This is the base of a 1.7 m linear slide that carries a 15 kg probe unit, with a side moment of about 70 N m, on a cradle that leans back 75°. Measured from the idle end, the middle line and the underside: two guide rails 15 mm wide and 1950 mm long lie at ±38 mm, 14 mm up, with M4 screws every 120 mm; four support arms offer M5 threads at 150, 730, 1310 and 1890 mm, ±24 mm; end blocks 1960 mm apart use M5 screws at (±54, 7), M4 at (±61.5, 35) and 4 mm pins at (±42, 7); and three M3 sensors sit on one side, 52 mm up, at 133, 1765 and 1872 mm. The carriage is 40 mm wide from 14 to 42 mm high, 124 mm wide from there up to 60 mm and 135 mm wide above that; six are built a year.

Six a year can't pay for an extrusion die, so I take a slide maker's 135 mm trough profile in 6063, saw it to 1960 mm and drill it in a jig.

- **Rail seats:** an extruded face isn't straight enough for guide rails. Both seats are milled, each with a 2 × 2 mm edge against which its rail is pushed. They are 14 mm thick, so the M4 threads can run 14 mm deep. The moment puts 70 / 0.076 = 920 N on each rail.
- **Floor:** 5 mm thick between the seats, which leaves room for the M5 heads under the carriage.
- **Walls:** 11 mm thick up to 40 mm high, to hold the end blocks' M4 threads, and 3.5 mm above that, so their inner faces clear the carriage by 2 mm each side. They end at 58 mm, 2 mm under its wider part.
- **Ends:** threads 15 mm deep and reamed pin holes, so that the end blocks line up with the rails.

The part in build123d (millimetres):

```python
"""U module body."""

from types import SimpleNamespace as Sizes
from build123d import *

X, Y, Z = Vector(1, 0, 0), Vector(0, 1, 0), Vector(0, 0, 1)
SIDES = (-1, 1)
PITCH = {3: 0.5, 4: 0.7, 5: 0.8, 6: 1, 8: 1.25, 10: 1.5, 12: 1.75}
TAP_DRILL = {3: 2.5, 4: 3.3, 5: 4.2, 6: 5, 8: 6.8, 10: 8.5, 12: 10.2}
CLEAR = {3: 3.4, 4: 4.5, 5: 5.5, 6: 6.6, 8: 9, 10: 11, 12: 13.5}
PRESS = 0.02  # holes for m6 pins are reamed this much under size
SMALL_DOWEL = Sizes(name="Small dowel", diamond="Small diamond pin", d=4, length=12, proud=4)
DOWEL_ROOM = 2  # under a pin in a blind hole
RAIL_15 = Sizes(width=15, height=15, waist=11, pitch=120, screw=4, head=7.5, sink=5.3, top=28, gap=4.3, block=(61.4, 34), steel=39.4, holes=(26, 26), thread=4, deep=5)
RAIL_12 = Sizes(width=12, height=8, waist=10, pitch=100, screw=3, head=6, sink=4.5, top=13, gap=3, block=(34.7, 27), steel=25, holes=(15, 20), thread=3, deep=3.5)
RAIL_EDGE = Sizes(width=2, height=2)  # a module's rails are pushed against edges that are milled with their seats
FRAME_60 = Sizes(side=60, spigot=50, circle=70, screw=5, flange=8, shaft=14, reach=30, bracket=63, room=36, window=13, coupling=(30, 35), hub=11, spider=10, coupling_at=9, stub=20)
BRAKED_200 = Sizes(name="Braked servo 200 W", frame=FRAME_60, length=135, brake=35)
MEDIUM = Sizes(name="Medium", width=135, wall=3.5, wall_top=58, floor=5, seat=14, seat_y=28.5, void=None, rail=RAIL_15, rails_y=(-38, 38), rail_screw=20,
               ports=((54, 7, 5), (61.5, 35, 4)), dowel=(42, 7), ledge=(56.5, 40), glides_x=(-60, 60), mount_y=24, mount_screw=5, cover=(54, 36, 68, 78, 2), cover_screw=4, idle=16, drive=25, motor_block=0,
               carriage=160, blocks_x=(-48, 48), belly=(20, 14), core_y=62, wing=(55.5, 60, 81), deck=66, block_screw=20, wing_x=65, wing_screw=5,
               screw_z=34, frame=FRAME_60, fixed="7201", floating="6000", stub=10, bracket="Motor bracket")
SLIM = Sizes(name="Slim", width=50, wall=3, wall_top=36, floor=8, seat=8, seat_y=10, void=None, rail=RAIL_12, rails_y=(0,), rail_screw=10,
             ports=((12, 4.5, 3), (19.5, 15.5, 3)), dowel=(19.5, 7), ledge=(15, 19.5), glides_x=(-37, 12), mount_y=18, mount_screw=4, cover=(15, 11, 47, 51, 1.5), cover_screw=3, idle=12, drive=60, motor_block=48,
             carriage=104, blocks_x=(-8, 32), belly=(5, 21), core_y=21, wing=(16, 38, 54), deck=46, block_screw=25, wing_x=20, wing_screw=4,
             screw_z=34, frame=FRAME_60, fixed="708", floating="606", stub=6, bracket="Slim motor bracket")
NUT_16 = Sizes(d=16, body=28, length=50, flange=(48, 40, 10), circle=38, angle=45, screw=5, screw_length=20)
NUT_10 = Sizes(d=10, body=19, length=28, flange=(36, 23, 5), circle=28, angle=30, screw=3, screw_length=12)
U_AXIS = Sizes(name="U", size=MEDIUM, length=1960, at=1850, range=(-1700, 5), nut=NUT_16, lead=10, mounts=range(150, 1950, 580), servo=BRAKED_200, side=-1, socket=Z, carriage="Medium carriage")
V_AXIS = Sizes(name="V", size=SLIM, length=960, at=215, range=(-130, 470), nut=NUT_10, lead=10, mounts=(660, 720, 920), servo=BRAKED_200, side=1, socket=Y, carriage="Slim carriage")
SENSOR = Sizes(length=28, height=12, t=7)
LUG = Sizes(length=30, height=12, t=8, screws=18, overrun=2)  # a limit trips this far beyond the range
RING_BUFFER = Sizes(d=22, bore=14, height=20, overrun=8)  # for a smaller slide; no effect on this part
SLIM_STOP = Sizes(t=12, height=27, play=0.1, bore=13, screw_z=28)


def at(point, way=Z, across=None):
    """A place whose z axis points along way."""
    return Plane(origin=point, z_dir=way, x_dir=across).location


def both_halves(half):
    """A symmetric outline from its right half."""
    return list(dict.fromkeys([*half, *[(-u, v) for u, v in reversed(half)]]))


def block(xs, ys, zs, mode=Mode.ADD):
    with Locations((min(xs), min(ys), min(zs))):
        Box(*(abs(b - a) for a, b in (xs, ys, zs)), align=Align.MIN, mode=mode)


def prism(plane, points, length, voids=(), mode=Mode.ADD):
    with BuildSketch(plane) as section:
        Polygon(*points, align=None)
    extrude(section.sketch, length, dir=plane.z_dir, mode=mode)
    for void in voids:
        prism(plane, void, length, mode=Mode.SUBTRACT)


def bosses(points, way, d, length, mode=Mode.ADD):
    with Locations(*[at(p, way) for p in points]):
        Cylinder(d / 2, length, align=(Align.CENTER, Align.CENTER, Align.MIN), mode=mode)


def holes(points, way, d, depth):
    """Holes in a face that looks along way."""
    bosses(points, -way, d, depth, Mode.SUBTRACT)


def tapped(points, way, m, depth):
    """Blind threads, drilled three pitches deeper."""
    holes(points, way, TAP_DRILL[m], depth + 3 * PITCH[m])
    holes(points, way, m, depth)


def rectangle(xs, ys):
    return [(xs[0], ys[0]), (xs[1], ys[0]), (xs[1], ys[1]), (xs[0], ys[1])]


def rail_holes(rail, length):
    count = int((length - 40) // rail.pitch)
    return [(k - count / 2) * rail.pitch for k in range(count + 1)]


def mount_points(axis, z=0):
    return [(x, side * axis.size.mount_y, z) for x in axis.mounts for side in SIDES]


def ports(s, x):
    """Thread and places of each pair of an end block's screws."""
    return [(m, [(x, side * y, z) for side in SIDES]) for y, z, m in s.ports]


def end_dowels(s, x):
    return [(x, side * s.dowel[0], s.dowel[1]) for side in SIDES]


def rail_points(axis, z):
    return [(axis.length / 2 + x, y, z) for y in axis.size.rails_y for x in rail_holes(axis.size.rail, axis.length - 10)]


def sensor_points(axis):
    """The two limits and the reference."""
    s, (low, high), beyond = axis.size, axis.range, LUG.length / 2 + LUG.overrun
    return [(axis.at + x, axis.side * s.width / 2, s.wall_top - SENSOR.height / 2) for x in (low - beyond, high - 90, high + beyond)]


SLIM_STOP_X = V_AXIS.at + V_AXIS.range[1] + SLIM.carriage / 2 + RING_BUFFER.overrun + RING_BUFFER.height


def slim_stop_screw(side):
    return (SLIM_STOP_X + SLIM_STOP.t / 2, side * SLIM.width / 2, SLIM_STOP.screw_z)


axis = U_AXIS
clear = CLEAR

s, half = axis.size, axis.size.width / 2
section = both_halves([(half, 0), (half, s.wall_top), (half - s.wall, s.wall_top), (half - s.wall, s.ledge[1]), s.ledge, (s.ledge[0], s.seat), (s.seat_y, s.seat), (s.seat_y, s.floor)])
voids = [rectangle([side * y for y in s.void[:2]], s.void[2:]) for side in SIDES] if s.void else ()
with BuildPart() as body:
    prism(Plane.YZ, section, axis.length, voids)
    for y in s.rails_y:
        edge = y - s.rail.width / 2
        block((0, axis.length), (edge - RAIL_EDGE.width, edge), (s.seat, s.seat + RAIL_EDGE.height))
    holes(rail_points(axis, s.seat), Z, TAP_DRILL[s.rail.screw], s.seat)
    holes(rail_points(axis, s.seat), Z, s.rail.screw, 14)
    if s is SLIM:
        tapped(mount_points(axis), -Z, s.mount_screw, 10)
        for side in SIDES:
            holes([slim_stop_screw(side)], Y * side, CLEAR[4], s.wall)
    else:
        holes(mount_points(axis), -Z, clear[s.mount_screw], s.floor)
    holes(sensor_points(axis), Y * axis.side, 3, s.wall)
    for x, way in ((0, -X), (axis.length, X)):
        for m, points in ports(s, x):
            tapped(points, way, m, 15)
        holes(end_dowels(s, x), way, SMALL_DOWEL.d - PRESS, SMALL_DOWEL.length / 2 + DOWEL_ROOM)

result = body.part
```
